Motors set the focus and iris of a camera lens, and each lens ring needs a gear fixed to it. One design should serve both; 1,200 a year.

The datums are the lens axis and the upper end of the lens ring.

- Lens rings: 48 mm diameter, 13 and 19 mm long, 1 mm apart. They may not be drilled or marked.
- Pinion: module 1, 24 teeth, 20 degree pressure angle, axis 60 mm from the lens axis, teeth from 0 to 5 mm down. The ring turns a quarter as far as the pinion.
- Home sensor: 5 mm across, its tip 34.5 mm from the axis and 9 mm down, 90 degrees round from the pinion. It needs a 4 x 5 mm magnet.
- Bracket sides: 52 mm from the axis.

From home the ring turns at most 160 degrees, and the point opposite the sensor moves away from the pinion. The motor gives 0.18 N·m. Clean, dark, room temperature.

A quarter of the pinion's turn means 96 teeth, and two pitch radii of 48 and 12 mm make the 60 mm centre distance. The teeth are 5 mm wide and 0.15 mm thin at the pitch circle for backlash. The tips reach 49 mm, inside the bracket.

The gear is turned from 6061 aluminium, hobbed, then slit. A 66 mm hub beside the teeth makes it 13 mm long, the length of the shorter lens ring, and lets the hob run out clear.

Since the lens can't be drilled, the gear clamps on it. The bore is 48.05 mm, and an M3 screw closes a 3 mm slit. The motor can put 4 x 0.18 = 0.72 N·m on the ring. With friction of 0.15 all round, 32 N of clamping tension holds that, beyond what closes the slit.

The slit lies opposite the magnet, so it never comes nearer than 90 degrees to the pinion. The magnet sits in the hub, 1.5 mm from the sensor.

The part in build123d (millimetres):

```python
"""Ring gear. A screw across the slit clamps it evenly on the lens's ring; the slit never comes into mesh.
It is drawn upside down: z = 0 is the upper end of the lens ring, and z runs down from there."""

from math import acos, cos, pi, radians, sin, tan
from build123d import *

BACK = (1, 0, 0)
LEFT = (0, 1, 0)
UP = (0, 0, 1)
SIDES = (-1, 1)
ON_Z = (Align.CENTER, Align.CENTER, Align.MIN)
M3 = 3
M3_CLEAR = 3.4
MAGNET = (4, 5)
RING_D = 48
MODULE = 1
RING_TEETH = 96
PINION_TEETH = 24
BACKLASH = 0.15
FACE = 5
RING_HUB = (66, 13)
RING_BORE = RING_D + 0.05
SLIT = 3
NOTCH = (-24.7, 6.5)
HUB_MIDDLE = (FACE + RING_HUB[1]) / 2
MESH_Y = MODULE * (RING_TEETH + PINION_TEETH) / 2


def aim(x, y, z, way):
    """The place of a fastener whose head looks along way."""
    return Location(Plane((x, y, z), z_dir=way))


RING_SCREW, RING_MAGNET = aim(-29, NOTCH[1], HUB_MIDDLE, LEFT), aim(RING_HUB[0] / 2, 0, HUB_MIDDLE, BACK)


def box(x, y, z):
    """A block between two x, two y and two z."""
    (x0, x1), (y0, y1), (z0, z1) = sorted(x), sorted(y), sorted(z)
    return Solid.make_box(x1 - x0, y1 - y0, z1 - z0, Plane((x0, y0, z0)))


def prism(plane, corners, start, end, inset=0, taper=0):
    """An outline of corners (u, v) or (u, v, radius), extruded along the plane's normal."""
    with BuildPart() as part:
        with BuildSketch(plane.offset(start)) as outline:
            Polygon(*[c[:2] for c in corners], align=None)
            for u, v, radius in (c for c in corners if len(c) == 3):
                fillet(outline.vertices().sort_by_distance((u, v))[0], radius)
            if inset:
                offset(amount=-inset, kind=Kind.INTERSECTION)
        extrude(amount=end - start, dir=plane.z_dir, taper=taper)
    return part.part


def bores(places, d, depth, above=0):
    """Holes down the shanks of fasteners."""
    return [p * Pos(Z=-depth) * Solid.make_cylinder(d / 2, depth + above) for p in places]


def gear(teeth):
    """The outline of a spur gear with a tooth on +x; pressure angle 20 degrees."""
    pitch = MODULE * teeth / 2
    base, tip, root = pitch * cos(radians(20)), pitch + MODULE, pitch - 1.25 * MODULE
    involute = lambda r: tan(acos(base / max(r, base))) - acos(base / max(r, base))
    half = lambda r: (pi * MODULE / 2 - BACKLASH) / (2 * pitch) + involute(pitch) - involute(r)
    point = lambda r, a: (r * cos(a), r * sin(a))
    foot = max(base, root)
    with BuildSketch() as tooth:
        with BuildLine():
            for s in SIDES:
                ThreePointArc(*[point(r, s * half(r)) for r in (foot, pitch, tip)])
                Polyline(point(foot, s * half(foot)), point(root - 1, s * half(foot)), (root - 2, 0))
            ThreePointArc(*[point(tip, k * half(tip)) for k in (-1, 0, 1)])
        make_face()
    with BuildSketch() as outline:
        Circle(root)
        with PolarLocations(0, teeth):
            add(tooth.sketch)
    return outline.sketch


with BuildPart() as part:
    extrude(gear(RING_TEETH), FACE, dir=UP)
    Cylinder(RING_HUB[0] / 2, RING_HUB[1], align=ON_Z)
    Hole(RING_BORE / 2)
    add(box((-MESH_Y, 0), (-SLIT / 2, SLIT / 2), (0, RING_HUB[1])), mode=Mode.SUBTRACT)
    add(prism(Plane.XY, [(*NOTCH, SLIT / 2), (NOTCH[0], 30), (-40, 30), (-40, NOTCH[1])], FACE, RING_HUB[1]), mode=Mode.SUBTRACT)
    add(bores([RING_SCREW], M3_CLEAR, NOTCH[1]) + bores([RING_SCREW], M3, 26) + bores([RING_MAGNET], MAGNET[0] + 0.1, MAGNET[1]), mode=Mode.SUBTRACT)

result = part.part
```
